A drone's elevon turns on a 2 mm ground carbon rod, and small lugs tie that rod to the wing. Measure from the rod's axis.

- Let the rod turn and slide freely, and help its tip to enter.
- Fit into a slot, 2.6 × 4.6 mm, in a 2 mm plywood web whose rear face is 6.5 mm ahead of the axis.
- Set the distance from web to axis without a jig.
- At one lug per elevon, the faces of two brass bushes stand only 2.2 mm apart.
- Clear the elevon's slot, which has a 4 mm radius about the axis and opens forward in a mouth 7.8 mm high, through a round nose of 4.9 mm radius about the same axis.
- Pull up to 22 N, fore and aft; ±25° of elevon travel.
- No lubrication; damp air, −15 to +35 °C.
- 320 a year.

The bush faces limit the thickness to just under 2.2 mm, so the lug is cut from 2 mm sheet. Phenolic laminate gives a hard, smooth eye that runs dry on carbon. A laser cuts the outline, which is cheap for 320 small pieces, but the eye itself is drilled and reamed to 2.07 mm. A 0.3 mm countersink on one face guides the rod's tip.

The eye is 6.6 mm across, which leaves 0.7 mm to the elevon's slot at every angle. Its load is light: the countersink leaves 1.7 mm of bore, so 22 / (2 × 1.7) = 6.5 MPa on the rod.

The tail is 4 mm high and goes right through the web, ending 1 mm beyond it, so the glue has the full thickness to hold. A shoulder 7 mm high meets the web's rear face and sets the 6.5 mm. The tightest gap is at the tail: with the elevon at 25°, the edge of the slot's mouth stands 4.9 × sin(52.7° − 25°) = 2.28 mm from the tail's middle plane, which leaves 0.28 mm.

CAD program (CadQuery, mm):

```python
"""Hinge lug."""

import cadquery as cq

THIN_PLY = 2
LEAD_IN = 0.3
REAR_WEB = 6.5
LUG_T = 2
LUG_BORE = 2.07

tail = REAR_WEB + THIN_PLY + 1

lug = (
    cq.Workplane("XY")
    .circle(3.3)
    .extrude(LUG_T / 2, both=True)
    .union(
        cq.Workplane("XY", origin=(-tail, 0, 0))
        .box(tail, 4, LUG_T, centered=(False, True, True))
    )
    .union(
        cq.Workplane("XY", origin=(-REAR_WEB, 0, 0))
        .box(1.3, 7, LUG_T, centered=(False, True, True))
    )
    .faces(">Z")
    .workplane(origin=(0, 0, 0))
    .cskHole(LUG_BORE, LUG_BORE + 2 * LEAD_IN, 90)
)

result = lug
```
